This is the upper shell of a table-top pump unit with a touch screen. Datum: the table, mid-width; x right, y to the rear, z up.
- Closes a tub whose rim is at z = 80, 299 mm wide, from y = -141 to 138. The rim has an inner rebate 2.1 mm deep, 1.6 mm in from the outside.
- Rests on four screw towers with tops at (±62, -70, 84) and (±111, 62, 117). Tapping screws of 2.9 mm come up through them and reach 7 mm in.
- Carries a 2 mm bezel, 196 mm wide. Its face leans 22° toward the user and runs from 80 mm below the point (0, 10, 130) to 90 mm above it.
- Holds a display behind it, centred on that point: panel 165 x 100 x 6.4 mm, lit over 154 x 86, with a 1.5 mm foam gasket on its face. Its board has screw holes at ±89.5 and ±45 mm.
- Clears valves that reach z = 88.
- Indoor use, wiped clean; 3,000 a year.

I mould the lid in ABS and draw it straight up and down, so everything under the 22° deck has to suit that pull. The display's rebate and window open by 23° along the slope, and the four display bosses stand upright, oblong enough to contain holes drilled square to the deck.

The bezel lies in a recess 0.6 mm deep with 0.4 mm of play. The recess's rear edge is undercut by 0.2 mm, which must spring off the mould. Behind it a ledge 1.2 mm thick surrounds the 156 x 89 mm window. The bosses stop the display 1 mm short of that ledge, which squeezes the 1.5 mm gasket by a third. The screws carry the display, so the bezel doesn't.

A lip 1.8 mm high drops into the tub's rebate with 0.3 mm of play and lines up the shells. The tower bosses have pilots 10 mm deep for the 7 mm of screw. A cove rounds the inside corner between deck and rear wall.

CAD program (CadQuery, mm):

```python
"""Lid."""

import math
import cadquery as cq

WALL = 3
COVE_H, COVE_SINK, COVE_STEPS = 3, 0.05, 80  # inside the lid, between deck and rear wall, which gives R2 or more
COVE_REACH = 20  # how far to either side of the deck's rim the wall is looked for
SEAM_Z = 80
DRAFT = 1.0
SEAM = (-141, 111, -98, 25, 135, 108, 138, 60, 60)
LID_ROWS = [
    (SEAM_Z, 0, SEAM, 3.2, 0, 0),
    (85.5, 1, (-138.7, 108.5, -98.5, 25.9, 133.8, 106.7, 136.2, 30, 59), 3, 0.7, 0.8),
    (91, 2.2, (-135, 106.5, -98, 26.1, 132, 105, 134, 15, 58), 2.7, 1.4, 1.8),
    (102, 5.7, (-122, 104.5, -90, 23.8, 126, 100, 127, 12, 52), 2.1, 2.3, 2.4),
    (110, 9.6, (-104, 103.5, -79, 18, 117.5, 96, 119, 11, 42), 1.8, 2.6, 1.6),
    (114, 12.8, (-90, 102.8, -70, 9, 110, 93, 112, 11, 28), 2, 2.8, 0.6),
    (117, 15.6, (-81, 102.3, -64, 3, 104.5, 91, 106.5, 11, 18), 2.3, 3, 0.1),
    (120.3, 18.7, (-73, 101.6, -58.5, 0.7, 102, 89, 101.5, 11, 13), 2.6, 3.2, 0),
]
VALLEY_RUN = 0.05  # how far along the side the valley lies behind the front corner
SCREEN_TILT = 22
SCREEN = cq.Location((0, 10, 130), (1, 0, 0), SCREEN_TILT)
BEZEL = (-80, 98, -66, 0.2, 98, 80, 90, 9, 9)
BEZEL_T, BEZEL_RIM, BEZEL_PLAY, RECESS = 2, 2.5, 0.4, 0.6
PANEL = (165, 100, 6.4)  # outline of a 7 inch panel
DECK_T = 2.8
GASKET_GAP = 1
WINDOW, REBATE, LEDGE_T = (156, 89), (167, 104), 1.2  # the display squeezes its gasket against the ledge between the two
DISPLAY_BACK = BEZEL_T + LEDGE_T + GASKET_GAP + PANEL[2]
DISPLAY_SCREWS = [(x, y) for x in (-89.5, 89.5) for y in (-45, 45)]
LIP_IN = 1.9
LIP_H = 1.8
PILOT_D = 2.3
BOSS_D = 6.4
TOWERS = [(s * x, y, z) for x, y, z in ((62, -70, 84), (111, 62, 117)) for s in (-1, 1)]  # x, y, top
LID_PILOT = 10


def cos(degrees):
    return math.cos(math.radians(degrees))


def tan(degrees):
    return math.tan(math.radians(degrees))


def post(x, y, z0, z1, d0, d1):
    """An upright cone."""
    return cq.Solid.makeCone(d0 / 2, d1 / 2, z1 - z0, cq.Vector(x, y, z0), cq.Vector(0, 0, 1))


def drafted(d, length, degrees=DRAFT):
    return d + 2 * length * tan(degrees)


def on_screen(x, y, z):
    return SCREEN * cq.Location((x, y, z))


def bowed(outline, inset=0.0, tilt=0.0):
    """Four arcs with round corners; its y sizes hold in plan when it lies at that tilt."""
    front, fx, fy, bulge, rx, ry, rear, front_r, rear_r = outline
    front, fy, ry, rear = (y / cos(tilt) for y in (front, fy, ry, rear))
    plan = (
        cq.Workplane("XY")
        .moveTo(-fx, fy)
        .threePointArc((0, front), (fx, fy))
        .sagittaArc((rx, ry), -bulge)
        .threePointArc((0, rear), (-rx, ry))
        .sagittaArc((-fx, fy), -bulge)
        .close()
        .val()
    )
    for corner_y, radius in ((fy, front_r), (ry, rear_r)):
        plan = plan.fillet2D(radius, [v for v in plan.Vertices() if abs(v.Y - corner_y) < 1e-6])
    arcs = []
    for arc in plan.Edges():
        center, share = arc.arcCenter(), inset / arc.radius()
        arcs.append(cq.Edge.makeThreePointArc(*[p + (center - p) * share for p in arc.positions([0, 0.5, 1])]))
    return cq.Wire.assembleEdges(arcs)


def creased(outline, depth):
    """The outline with each side drawn in behind its front corner, so that the middle stands proud of the shoulders."""
    edges = []
    for arc in outline.Edges():
        start, middle, end = arc.positions([0, 0.5, 1])
        if start.y * end.y > 0:
            edges.append(arc)
            continue
        if start.y > 0:
            start, end = end, start
        side = cq.Edge.makeThreePointArc(start, middle, end)
        valley = side.positionAt(VALLEY_RUN)
        valley = valley + (arc.arcCenter() - valley) * (depth / arc.radius())
        edges += [
            cq.Edge.makeTangentArc(start, side.tangentAt(0), valley),
            cq.Edge.makeThreePointArc(valley, middle, end),
        ]
    return cq.Wire.assembleEdges(edges)


def lid_loft(inner):
    sections = [
        creased(bowed(outline, inset * inner, tilt), valley).moved(
            cq.Location((0, 0, z - drop * inner), (1, 0, 0), tilt)
        )
        for z, tilt, outline, inset, drop, valley in LID_ROWS
    ]
    deck = creased(bowed(BEZEL, 0.5 if inner else -BEZEL_RIM), 0).moved(
        on_screen(0, 0, -BEZEL_T - DECK_T if inner else RECESS - BEZEL_T)
    )
    return cq.Workplane(obj=cq.Solid.makeLoft([*sections, deck]))


def lid_skin():
    bezel = cq.Solid.extrudeLinear(bowed(BEZEL, -BEZEL_PLAY), [], cq.Vector(0, 0, BEZEL_T))
    return lid_loft(False).cut(cq.Workplane(obj=bezel.moved(on_screen(0, 0, -BEZEL_T))))


def display_boss():
    """It leans to stand upright in the mould, and is oblong, so that its hole stays inside it; z = 0 lies on the display's board."""
    high = DISPLAY_BACK - BEZEL_T - DECK_T
    lean = high * tan(SCREEN_TILT)
    slots = []
    for z in (0, high + 1):
        d = drafted(BOSS_D, z, 2)
        plane = cq.Workplane("XY", origin=(0, z * tan(SCREEN_TILT) - lean / 2, z))
        slots.append(plane.slot2D(lean + d, d, 90).val())
    return cq.Solid.makeLoft(slots, True)


def lid_cove(room):
    """Rounds the corner between the deck and the steep rear wall; its flanks die into both."""
    deck = room.faces("%PLANE").faces(">Z").val()
    rim = cq.Wire.assembleEdges(sorted(deck.Edges(), key=lambda e: e.Center().y)[-3:])
    screen = cq.Plane(SCREEN)
    up = screen.zDir
    sections = []
    for k in range(COVE_STEPS + 1):
        spot = rim.positionAt(k / COVE_STEPS)
        out = rim.tangentAt(k / COVE_STEPS).cross(up)
        out = out * math.copysign(1, out.dot(spot - screen.origin))
        below = spot - up * COVE_H
        line = cq.Edge.makeLine(below - out * COVE_REACH, below + out * COVE_REACH)
        hits = line.intersect(room.val()).Vertices()
        wall = min((hit.Center() - spot for hit in hits), key=lambda run: run.Length)
        top = spot - out * wall.Length + up * COVE_SINK
        foot = below + out * (wall.dot(out) + 2 * COVE_SINK)
        corner = spot + out * WALL + up * WALL
        sections.append(
            cq.Wire.assembleEdges(
                [
                    cq.Edge.makeTangentArc(top, out, foot),
                    cq.Edge.makeLine(foot, corner),
                    cq.Edge.makeLine(corner, top),
                ]
            )
        )
    return cq.Workplane(obj=cq.Solid.makeLoft(sections))


def lid_room():
    room = lid_loft(True)
    room = room.cut(lid_cove(room))
    for x, y, z in TOWERS:
        room = room.cut(cq.Workplane(obj=post(x, y, z, z + 25, BOSS_D, drafted(BOSS_D, 25))))
        room = room.union(cq.Workplane(obj=post(x, y, z, z + LID_PILOT, PILOT_D + 0.1, PILOT_D - 0.1)))
    boss = display_boss()
    for x, y in DISPLAY_SCREWS:
        room = room.cut(cq.Workplane(obj=boss.moved(on_screen(x, y, -DISPLAY_BACK))))
    return room


def lid_lip():
    lip = cq.Solid.extrudeLinear(bowed(SEAM, LIP_IN), [bowed(SEAM, LID_ROWS[0][3])], cq.Vector(0, 0, LIP_H))
    return cq.Workplane(obj=lip.moved(cq.Location((0, 0, SEAM_Z - LIP_H))))


def lid_window():
    """The display's rebate and the opening in its ledge; their walls open by the screen's tilt, to draw from the core."""
    depth = 2 * DECK_T
    steps = []
    for (wide, high), top in ((REBATE, LEDGE_T), (WINDOW, -RECESS)):
        sections = []
        for down in (0, depth):
            outline = cq.Workplane("XY").rect(drafted(wide, down), drafted(high, down, SCREEN_TILT + DRAFT)).val()
            outline = outline.fillet2D(2, outline.Vertices())
            sections.append(outline.moved(on_screen(0, 0, -BEZEL_T - top - down)))
        steps.append(cq.Workplane(obj=cq.Solid.makeLoft(sections, True)))
    rebate, window = steps
    return rebate.union(window)


screw_holes = (
    cq.Workplane(cq.Plane(on_screen(0, 0, -BEZEL_T)))
    .pushPoints(DISPLAY_SCREWS)
    .circle(PILOT_D / 2)
    .extrude(-DISPLAY_BACK)
)

result = lid_skin().cut(lid_room()).union(lid_lip()).cut(lid_window()).cut(screw_holes)
```
